A mower's generator stands on the deck and must shift 20 mm either way to tension its belt; this part carries it. The generator has a foot 102 mm square with four M6 threads on an 80 mm square, and its shaft goes down through the deck. From the shaft at mid-travel, four M8 studs with 9 mm flanges stand on the deck at 88 to either side and 22 ahead and behind. The deck's opening, 26 mm wide and 66 long, should stay covered. An M8 jack screw, 66 to the right as seen from in front and 22 above the deck, pushes against a fixed face 91 ahead. All adjusting is done from above. The belt pulls with a few hundred newtons, amid vibration and wet grass. Volume: 300 a year.

The generator's own threads face down, so it has to be bolted from beneath while the plate lies flat on the deck. That means countersunk M6 screws, and 5 mm of S235 takes their heads flush.

The plate is 204 × 116 mm. Its width brings the studs outside the generator's foot, where a socket reaches the nuts. Its length still covers the deck's opening by 5 mm at either end of travel. Two slots, 10 wide with 84 between end centres, each take two studs and give 20 mm either way.

For the jack screw, a tab 24 mm wide is bent up at the front edge and tapped M8. Turning the screw pushes the plate back and tightens the belt, and the four nuts then hold it.

Laser cutting and one bend give the form; countersinks and thread are machined afterwards.

CAD program (build123d, mm):

```python
"""Generator slide. Carries the generator on the deck; the jack screw runs in its tab. The origin is under the shaft"""

import math
from build123d import *

DOWN = (0, 0, -1)
FRONT = (0, -1, 0)
CLEAR = {4: 4.5, 5: 5.5, 6: 6.6, 8: 9, 10: 11, 16: 17, 20: 21}  # clearance holes
STUD_CLEAR = {6: 8, 8: 10}
GENERATOR_SLIDE = 40
GENERATOR_BOLTS = 80
SLIDE, SLIDE_T, SLIDE_STUDS, SLIDE_SINK, SHAFT_HOLE = (204, 116), 5, (176, 44), 13.5, 26
JACK_X = 66
JACK_Z = 22
JACK_W = 24
JACK_H = 32


def polar(centre, radius, degrees):
    return (centre[0] + radius * math.cos(math.radians(degrees)), centre[1] + radius * math.sin(math.radians(degrees)))


def heading(a, b):
    return math.degrees(math.atan2(b[1] - a[1], b[0] - a[0]))


def seat(point, way):
    """Places a part that is drawn along z at a point, with its z along way."""
    return Plane(point, z_dir=way).location


def outline(*corners):
    """A polygon; a corner given with a third number is rounded to that radius."""
    with BuildSketch() as sketch:
        Polygon(*[c[:2] for c in corners], align=None)
        for c in corners:
            if len(c) == 3:
                fillet(sketch.vertices().sort_by_distance((c[0], c[1], 0))[0], c[2])
    return sketch.sketch


def beside(points, distance):
    """The polyline that runs at a distance to the left of the given one."""
    ways = [heading(a, b) for a, b in zip(points, points[1:])]
    turns = [(b - a + 180) % 360 - 180 for a, b in zip(ways, ways[1:])]
    inner = [polar(p, distance / math.cos(math.radians(t / 2)), w + t / 2 + 90) for p, w, t in zip(points[1:], ways, turns)]
    return [polar(points[0], distance, ways[0] + 90), *inner, polar(points[-1], distance, ways[-1] + 90)], turns


def folded(points, thickness, radius=None):
    """The section of a bent sheet: one face follows the points, the metal lies to their left."""
    radius = radius or thickness
    other, turns = beside(points, thickness)
    near = [(*p, radius + thickness * (t > 0)) for p, t in zip(points[1:], turns)]
    far = [(*p, radius + thickness * (t < 0)) for p, t in zip(other[1:], turns)]
    return outline(points[0], *near, points[-1], other[-1], *far[::-1], other[0])


SLIDE_TAB = -SLIDE[1] / 2 - 2 * SLIDE_T - 2

with BuildPart() as part:
    with BuildSketch():
        RectangleRounded(*SLIDE, 10)
        Circle(SHAFT_HOLE / 2, mode=Mode.SUBTRACT)
        with GridLocations(SLIDE_STUDS[0], 0, 2, 1):
            SlotCenterToCenter(SLIDE_STUDS[1] + GENERATOR_SLIDE, STUD_CLEAR[8], rotation=90, mode=Mode.SUBTRACT)
    extrude(amount=SLIDE_T)
    with BuildSketch(Plane.YZ.offset(JACK_X)):
        add(folded([(SLIDE_TAB, JACK_H), (SLIDE_TAB, 0), (0, 0)], SLIDE_T))
    extrude(amount=JACK_W / 2, both=True)
    with Locations(seat((0, 0, 0), DOWN)), GridLocations(GENERATOR_BOLTS, GENERATOR_BOLTS, 2, 2):
        CounterSinkHole(CLEAR[6] / 2, SLIDE_SINK / 2, SLIDE_T, 90)
    with Locations(seat((JACK_X, SLIDE_TAB, JACK_Z), FRONT)):
        Hole(8 / 2, SLIDE_T)

result = part.part
```
